- Job: ties the outer edge of a weed boat's float to the welded frame.
- Datum: outer face of the frame's lower rail, a 30 mm square aluminium tube. The float's flat deck is level with the rail's underside.
- The float's flange, 36 mm thick, has its fixing hole for an M8 bolt 87 mm outboard of the datum. Moulded floats vary a little in width.
- The deck's edge lies 125 mm out; stay inside it.
- Load: up to 450 N upward at the fixing, when one float is pushed right under.
- Fresh water, rain and sun.
- 180 a year.

The arm is a short cantilever: 450 N at 87 mm gives 39 N·m at the rail. The frame's own 30 × 30 × 3 tube has a section modulus of 2,660 mm³, so the stress is 15 MPa, low even for welded 6061. Using that tube puts the arm flush with rail and deck and adds no stock size.

It is sawn 115 mm long, which leaves 28 mm beyond the bolt and ends 10 mm inside the deck's edge.

The lower wall has a 9 mm hole and the top wall an 18 mm one. The bolt's head and washer pass through the top and seat inside, on the lower wall. A bolt through both walls would squeeze the tube.

Both holes are drilled after welding, to suit the floats' actual width.

CAD program (CadQuery, mm):

```python
"""Outrigger. x runs outboard from the boat's centreline, with the rail's outer face at x = 500; z runs up from the tube's mid-height, with the float's deck at z = -15."""

import cadquery as cq

FRAME_TUBE = (30, 30, 3)
TUBE = FRAME_TUBE[0]
M8_HOLE = 9
FLOAT_Y = 315
FLOAT_BOLT_Y = 272
RAIL_Y = 485
RAIL_OUT = RAIL_Y + TUBE / 2
OUTRIGGER_END = 615
HEAD_WAY = 18  # the float bolt's head and washer go through the top wall and seat inside, on the lower wall

start = RAIL_OUT
end = OUTRIGGER_END
width, height, wall = FRAME_TUBE

piece = (
    cq.Workplane("YZ", origin=(start, 0, 0))
    .rect(width, height)
    .rect(width - 2 * wall, height - 2 * wall)
    .extrude(end - start)
)

bolt = cq.Workplane("XY", origin=(FLOAT_Y + FLOAT_BOLT_Y, 0, height / 2))
through = bolt.circle(M8_HOLE / 2).extrude(-height)
top = bolt.circle(HEAD_WAY / 2).extrude(-wall, combine=False)

result = piece.cut(through).cut(top)
```
